A lever's shaft raises and lowers a magnet under a welding carriage. This arm connects the shaft to the magnet's steel yoke. The yoke also hangs on two links and must stay level.

From the shaft's axis:
- The shaft is 12 mm across and turns the arm by 60 degrees, from 4 to 64 degrees off the plumb.
- The yoke's pin is 5 mm across, and 29 mm away, as in the links.
- The yoke ends in a tongue 12 mm wide and 10 mm thick, which reaches 6 mm past the pin.
- A wall of the chassis, sloping at 45 degrees, passes 10.5 mm from the axis.
- The shaft passes on up to 2 N m. Arm and shaft must not slip or work loose.
- 400 a year, in a closed but dusty chassis.

The wall settles the size at the shaft: a hub of 9 mm radius clears it by 1.5 mm and leaves 3 mm of metal round the 12 mm bore. At the yoke's pin the radius falls to 6 mm, and straight flanks join the two.

The arm is 24 mm wide with a slot of 12.4 mm, so two cheeks of 5.8 mm hold the tongue from both sides and the pin doesn't bend the arm sideways. The slot runs up to the hub's edge, 20 mm past the pin, so the tongue is free over the whole swing.

A 4 mm hole crosses hub and shaft for a spring pin. At 2 N m it carries 2 / 0.012 = 167 N at each side of the shaft.

6061-T6 is milled from bar: the outline and both bores from the side, then the slot and the cross hole. The shaft's bore is reamed and the yoke's pin has 0.1 mm of play.

The model, in build123d:

```python
"""Magnet arm. Forked for the yoke's tongue.

Drawn with the magnet lowered and z up. The shaft's axis runs along y at x = -33, z = 51.
"""

from math import acos, cos, degrees, radians, sin
from typing import NamedTuple
from build123d import *

LEAD_IN = 0.5
PITCH = {2.5: 0.45, 3: 0.5, 4: 0.7, 5: 0.8, 6: 1.0, 8: 1.25, 10: 1.5, 12: 1.75}
PIVOT_X = -33
PIVOT_Z = 51
SHAFT_D = 12
LINK_LENGTH = 29
LINK_ANGLE = 4
LINK_PIN_D = 5
MAGNET_ARM_WIDTH, TONGUE_WIDTH = 24, 12
SPRING_PIN = (4, 18, 0.8)  # ISO 8752: hole, length, wall; it is tapped into drilled holes, so the shaft needs no backing
HANGER_X = 20
Y = Vector(0, 1, 0)
Z = Vector(0, 0, 1)
CUT = Mode.SUBTRACT
FAR = 700


def polar(radius, angle, centre=(0, 0)):
    return centre[0] + radius * cos(radians(angle)), centre[1] + radius * sin(radians(angle))


def across(y=0):
    """The plane of x and z at y."""
    return Plane.XZ.offset(-y)


def outline(corners, plane=Plane.XY):
    """A closed sketch through corners (a, b) or (a, b, radius)."""
    points = [c[:2] for c in corners]
    if sum(p[0] * q[1] - q[0] * p[1] for p, q in zip(points, points[1:] + points[:1])) < 0:
        points.reverse()
    with BuildSketch() as sketch:
        Polygon(*points, align=None)
        for a, b, radius in (c for c in corners if len(c) > 2 and c[2]):
            fillet(sketch.vertices().sort_by_distance((a, b, 0))[0], radius)
    return plane * sketch.sketch


def block(x=(-FAR, FAR), y=(-FAR, FAR), z=(-FAR, FAR), mode=Mode.ADD):
    with Locations((min(x), min(y), min(z))):
        Box(abs(x[1] - x[0]), abs(y[1] - y[0]), abs(z[1] - z[0]), align=Align.MIN, mode=mode)


class Holes(NamedTuple):
    """Like holes that start at points and run along a way. kind: drill, tap, ream, bore or seat (a flat counterbore)."""
    name: str
    at: list
    way: Vector
    d: float
    depth: float
    kind: str = "drill"
    blind: bool = False
    mouth: float = 0  # diameter of a countersink or lead-in
    fine: float = 0  # pitch of a fine thread

    @property
    def pitch(self):
        return self.fine or PITCH[self.d]

    @property
    def cut_depth(self):
        """How far the full size goes."""
        return self.depth + (0 if self.blind or self.kind == "seat" else 2 * self.pitch if self.kind == "tap" else 1)

    @property
    def pilot(self):
        """Diameter and depth of the drill that goes first."""
        if self.kind == "tap":
            return round(self.d - self.pitch + 0.01, 1), self.cut_depth + 1.5 * self.pitch + 0.1
        if self.kind == "ream":
            return round(self.d - 0.2, 1), self.cut_depth + 0.7
        return self.d, self.cut_depth


def drill(*groups):
    """Cuts holes into the part being built."""
    for holes in groups:
        d, depth = holes.pilot
        profile = [(0, 0), (max(holes.mouth, holes.d) / 2, 0)]
        profile += [(holes.d / 2, (holes.mouth - holes.d) / 2)] if holes.mouth else []
        profile += [(holes.d / 2, holes.cut_depth)] + ([(d / 2, holes.cut_depth), (d / 2, depth)] if d < holes.d else [])
        profile += [(0, depth + (0 if holes.kind in ("seat", "bore") else 0.3 * d))]
        tool = Solid.revolve(outline(profile, Plane.XZ).face(), 360, Axis.Z)
        with Locations(*(Plane(p, z_dir=holes.way) for p in holes.at)):
            add(tool, mode=CUT)


ARM_PIN, LINK_PIN = (polar(LINK_LENGTH, LINK_ANGLE - 90, (x, PIVOT_Z)) for x in (PIVOT_X, HANGER_X))
ARM_HUB_R, ARM_EYE_R, FORK_WIDTH, PIN_HOLE = 9, 6, TONGUE_WIDTH + 0.4, LINK_PIN_D + 0.1
MAGNET_ARM_HOLES = {
    "side": [Holes("shaft", [(PIVOT_X, -MAGNET_ARM_WIDTH / 2, PIVOT_Z)], Y, SHAFT_D, MAGNET_ARM_WIDTH, "ream", mouth=SHAFT_D + 2 * LEAD_IN),
             Holes("clevis pin", [(ARM_PIN[0], -MAGNET_ARM_WIDTH / 2, ARM_PIN[1])], Y, PIN_HOLE, MAGNET_ARM_WIDTH)],
    "under": [Holes("cross pin", [(PIVOT_X, 0, PIVOT_Z - ARM_HUB_R)], Z, SPRING_PIN[0], 2 * ARM_HUB_R)]}


def magnet_arm_sketch(y=0):
    pivot, spread = (PIVOT_X, PIVOT_Z), degrees(acos((ARM_HUB_R - ARM_EYE_R) / LINK_LENGTH))
    hub, eye = ([polar(r, LINK_ANGLE - 90 + a, centre) for a in (spread, middle, -spread)] for r, centre, middle in ((ARM_HUB_R, pivot, 180), (ARM_EYE_R, ARM_PIN, 0)))
    with BuildSketch() as sketch:
        with BuildLine():
            ThreePointArc(*hub)
            ThreePointArc(*eye)
            Line(hub[0], eye[0])
            Line(hub[2], eye[2])
        make_face()
    return across(y) * sketch.sketch


with BuildPart() as arm:
    extrude(magnet_arm_sketch(), MAGNET_ARM_WIDTH / 2, both=True)
    block(y=(-FORK_WIDTH / 2, FORK_WIDTH / 2), z=(0, PIVOT_Z - ARM_HUB_R), mode=CUT)
    drill(*MAGNET_ARM_HOLES["side"], *MAGNET_ARM_HOLES["under"])

result = arm.part
```
